- Lies under a finger's two air bladders. It keeps their underside from stretching and straightens the finger when the air is let out.
- Datum: its own top face, x = 0 at the start of the first bend, fingertip toward -x.
- Bends: 72 degrees over about 40 mm behind x = -42, and 65 degrees over 37 mm behind x = -97. The air gives about 0.2 N m when straight.
- Rear: clamped under a metal plug flange, 12 mm wide, x = 11 to 17, by two M2 screws at x = 14, y = ±3.3.
- Tip: a soft silicone cap ends at x = -109. The air pushes it forward with 20 N or more. A 5 mm wide finger loop crosses above the plate at x = -102.8.
- Thread is wound round bladder and plate, 12.6 mm wide, and must not chafe.
- Sweat; 10,000 closings; 150 a year.

A strip that can't stretch but springs back straight points to hard-rolled stainless, 301, laser-cut.

Thickness is the main choice. At 9 x 0.3 mm the strip pushes back with 0.12 N m at full bend: 193 GPa x 0.020 mm4 x 1.26 rad / 40 mm. At 0.4 mm it would be 0.29, more than the air can give; at 0.2 mm only 0.04. The price is about 0.47% strain, some 910 MPa, so its life has to be tested.

The 9 mm blade leaves 1.8 mm a side inside the thread. Behind x = 11.2 it widens to a 12 mm head with two 2.4 mm holes, so its moment passes into the clamp. Glue alone shouldn't hold the soft cap, so the tip turns up by 5 mm just ahead of the loop. The bend's radius is 1.2 mm, four thicknesses. Corners are rounded by 0.7 mm. The step to the head is only 1.5 mm a side and carries two rounds: at 0.8 mm they would need 1.6 mm, and the outline would double back by 0.1 mm; at 0.7 mm they take 1.4 mm.

CAD program (build123d, mm):

```python
"""Spring plate."""

from build123d import *

RIB_PITCH = 4
GROOVE_W = 0.8
SET_BACK = GROOVE_W / 2  # the cap begins this far past the last turn of thread, so that the end groove is as wide as the others
MIDDLE_L = 15
ROOT_L = 11
PLATE_W, PLATE_T, PLATE_PLAY, PLATE_CORNER, HEAD_W = 9, 0.3, 0.1, 0.7, 12  # two corners fit on the 1.5 step from blade to head
HOOK_H = 5
HOOK_R = 4 * PLATE_T
FLANGE_T = 6
PORT_X = ROOT_L + FLANGE_T
SCREW_Y = 3.3
SCREW_HOLE = 2.4
SCREW_SPOTS = [(ROOT_L + FLANGE_T / 2, side * SCREW_Y) for side in (-1, 1)]
FINGER_ROLL = -10  # the fingers close toward the ball of the thumb, and the thumb's pad faces them
DIGITS = {
    "index": ((11, 10), (2.5, -34, -1.5), 8, 8.5, FINGER_ROLL),
    "middle": ((11, 10), (-2, -14.5, 2), 0.5, 0, FINGER_ROLL),
    "ring": ((11, 10), (2, 7, 1.5), -3, 0, FINGER_ROLL),
    "little": ((9, 8), (1, 29, -2.5), -5.5, 1, FINGER_ROLL),
    "thumb": ((12,), (18, -58.5, -46), 30, 48, 111),
}
LOOP_W = 5
LOOP_NIP, SLOT_WALL = 0.2, 1  # the finger loop runs through a slot in the cap, over the plate that lifts it; the slot nips its edges, so that it stays there when open


def across(x):
    return Plane.YZ.offset(x)


def tip_loop_x(count):
    """From the start of the last ribbed length."""
    return -count * RIB_PITCH - SET_BACK - SLOT_WALL - (LOOP_W - LOOP_NIP) / 2


def hook_x(count):
    """Where the plate begins to bend up."""
    return tip_loop_x(count) - LOOP_W / 2


def starts(digit):
    """Where each ribbed length of a digit starts."""
    counts = DIGITS[digit][0]
    return [0, -counts[0] * RIB_PITCH - MIDDLE_L][: len(counts)]


def plate_ends(digit):
    """The plate's flat runs from its hook in the tip cap to 0.2 short of the plug flange's rear face."""
    return starts(digit)[-1] + hook_x(DIGITS[digit][0][-1]), PORT_X - 2 * PLATE_PLAY


def plate_corners(digit, front):
    """Clockwise from the front: the blade, and the head behind the bladder's root."""
    neck, rear = ROOT_L + 2 * PLATE_PLAY, plate_ends(digit)[1]
    side = [(front, PLATE_W / 2), (neck, PLATE_W / 2), (neck, HEAD_W / 2), (rear, HEAD_W / 2)]
    return [*side, *((x, -y) for x, y in side[::-1])]


digit = "index"

bend_x = plate_ends(digit)[0]
with BuildPart() as plate:
    with BuildSketch():
        with BuildLine():
            FilletPolyline(plate_corners(digit, bend_x - HOOK_H), radius=PLATE_CORNER, close=True)
        make_face()
        with Locations(*SCREW_SPOTS):
            Circle(SCREW_HOLE / 2, mode=Mode.SUBTRACT)
        split(bisect_by=across(bend_x))
    extrude(amount=PLATE_T, dir=(0, 0, -1))
    revolve(plate.faces().sort_by(Axis.X)[0], Axis((bend_x, 0, HOOK_R), (0, 1, 0)), 90)
    with BuildSketch(across(bend_x - HOOK_R)) as hook:
        with Locations((0, HOOK_R)):
            Rectangle(PLATE_W, HOOK_H - HOOK_R, align=(Align.CENTER, Align.MIN))
        fillet(hook.vertices().group_by(Axis.Y)[-1], PLATE_CORNER)
    extrude(amount=-PLATE_T)

result = plate.part
```
